Horizontal wires close the lower front corners of a machine guard on both sides of an exit. Datum is the point where the wire's front and side centre lines would cross.

Along the front, 3 mm uprights stand 32, 90.5 and 149 mm from the datum. The exit's post covers the stretch from 158 to 178 mm, and the wire must end behind it. Along the side, the first upright is at 32 mm, others follow every 58.5 mm, and a flat bar at 378 to 388 mm ends the mesh. The wire lies against all of them.

Rows are 10.5 mm apart and the gap between wires must be 8.5 mm. A finger may push with 10 N midway between uprights. Each guard has twelve rows on the left and twelve on the right: 288 wires a year.

A 10.5 mm pitch and an 8.5 mm gap call for 2 mm wire. Between uprights 58.5 mm apart, 10 N gives about 73 N·mm with welded crossings, or 93 MPa. Mild steel S235 is enough and spot-welds well.

One bend carries the wire round the corner, so there is no joint there. Its centre-line radius is 25 mm. The nearest uprights have their edges 30.5 mm from the datum, so both crossings fall on straight wire, where they touch properly.

The front leg is 166 mm and ends 8 mm behind the post's edge. The side leg is 390 mm, 2 mm past the flat bar. With 288 a year, one flat shape pays: turned over, it serves the other side on the same bending stop. It has a zinc finish.

The part in CadQuery (millimetres):

```python
"""Corner wire. The origin is at the middle of the guard's width, in line with the front leg; the datum lies at x = 266, y = 0."""

import cadquery as cq

GUARD_TUBE = 20
GUARD_W = 580
UPRIGHT_D = 3
WIRE_D = 2
WIRE_R = 25
WIRE_END_X = 100
MESH_X = GUARD_W / 2 - GUARD_TUBE - UPRIGHT_D / 2
WIRE_X = MESH_X - (UPRIGHT_D + WIRE_D) / 2
WIRE_LEG = 390

path = (
    cq.Workplane("XY")
    .moveTo(WIRE_END_X, 0)
    .lineTo(WIRE_X - WIRE_R, 0)
    .tangentArcPoint((WIRE_X, WIRE_R), relative=False)
    .lineTo(WIRE_X, WIRE_LEG)
)

piece = cq.Workplane("YZ", origin=(WIRE_END_X, 0, 0)).circle(WIRE_D / 2).sweep(path)

result = piece
```
